- Hangs a toy sloth on its rail. Two hooks carry it while the two from the other side swing forward.
- Datum: the lower of two sockets, on the inner face of the arm that holds the hook.
- Sockets: push fit for round 3 mm pegs, 3.3 mm deep, the second 6 mm above the first.
- Rail: a 4 mm round rod along the body. When the hook carries, its centre is 20.4 mm inward and 25.5 mm above the datum. The hook must find the middle of the rail by itself.
- An opposite hook of the same shape crosses the rail too. It always moves 12 mm away, sometimes above, sometimes beside.
- Load: 0.2 N in use, 3.7 N if a child holds the arm.
- Blunt ends, for children's hands.
- One shape for all four places; 200,000 a year.

The rail lies 20.4 mm away from the arm, so the hook is a bent cantilever. Held by a child, it sees 3.7 N x 19.4 mm = 72 N·mm. A strip of 5.6 x 2 mm bends at 72 / 3.73 = 19 MPa, which ABS stands. At 1.5 mm thick it would be 34.

The strip rises 20 mm, then climbs at 26 degrees to a ridge over the rail and falls again for 12 mm. Both slopes rest on the rod and centre it. The round under the ridge has a 1 mm radius, smaller than the rod's, so the rod can't roll about in it. The free end hangs 1.6 mm below the rail's underside and keeps the hook from slipping off.

At 5.6 mm wide, two hooks side by side are 6.4 mm apart. The ends are rounded.

It is injection moulded lying on its side, with both pegs in the parting face, so no slide is needed.

The model, in build123d:

```python
"""Sloth hook. Drawn from the front: the lower peg points along +X from the origin, and the ridge lies over the rail."""

import math
from build123d import *

LEAD_IN = 0.3
GAP = 0.2  # end play, and room between pieces that stand still
PEG_D = 3  # every peg
LIMB_PEG_L = 3.3
PEG_PITCH = 6  # pegs stand in pairs, so that nothing turns on them
CRANK_Y = 11.6
CRANK_BOSS_H = 3.6
LIMB_Y = CRANK_Y + CRANK_BOSS_H + GAP
BAR_PAD_H = 5
OUTER_Y = LIMB_Y + BAR_PAD_H
HOOK_W, HOOK_T, HOOK_HEEL, HOOK_RISE, HOOK_SLOPE, HOOK_TIP, HOOK_R = 5.6, 2, 3, 20, 26, 12, 1
HOOK_APEX = HOOK_RISE + OUTER_Y * math.tan(math.radians(HOOK_SLOPE))


def stud(d, length, taper=0, lead_in=0):
    """A round peg or boss on +Z, or the pin that forms a hole."""
    tip = d / 2 - length * math.tan(math.radians(taper))
    end = [(tip, length - lead_in), (tip - lead_in, length)] if lead_in else [(tip, length)]
    with BuildPart() as peg:
        with BuildSketch(Plane.XZ):
            Polygon((0, 0), (d / 2, 0), *end, (0, length), align=None)
        revolve(axis=Axis.Z)
    return peg.part


slope = math.tan(math.radians(HOOK_SLOPE))
under = HOOK_APEX - HOOK_T / math.cos(math.radians(HOOK_SLOPE))
tip = -OUTER_Y - HOOK_TIP
bends = [((0, HOOK_RISE), HOOK_R + HOOK_T), ((-OUTER_Y, HOOK_APEX), HOOK_R + HOOK_T), ((-OUTER_Y, under), HOOK_R), ((-HOOK_T, under - (OUTER_Y - HOOK_T) * slope), HOOK_R)]
with BuildPart() as hook:
    with BuildSketch() as strip:
        Polygon((0, -HOOK_HEEL), bends[0][0], bends[1][0], (tip, HOOK_APEX - HOOK_TIP * slope), (tip, under - HOOK_TIP * slope), bends[2][0], bends[3][0], (-HOOK_T, -HOOK_HEEL), align=None)
        for at, radius in bends:
            fillet(strip.vertices().sort_by_distance((*at, 0))[0], radius)
    extrude(amount=HOOK_W / 2, both=True)
    ends = hook.edges().group_by(Axis.X)[0].filter_by(Axis.Y) + hook.edges().group_by(Axis.Y)[0].filter_by(Axis.X)
    fillet(ends, 0.4 * HOOK_W)
    with Locations(Location((0, 0, 0), (0, 90, 0)), Location((0, PEG_PITCH, 0), (0, 90, 0))):
        add(stud(PEG_D, LIMB_PEG_L, lead_in=LEAD_IN))

result = hook.part
```
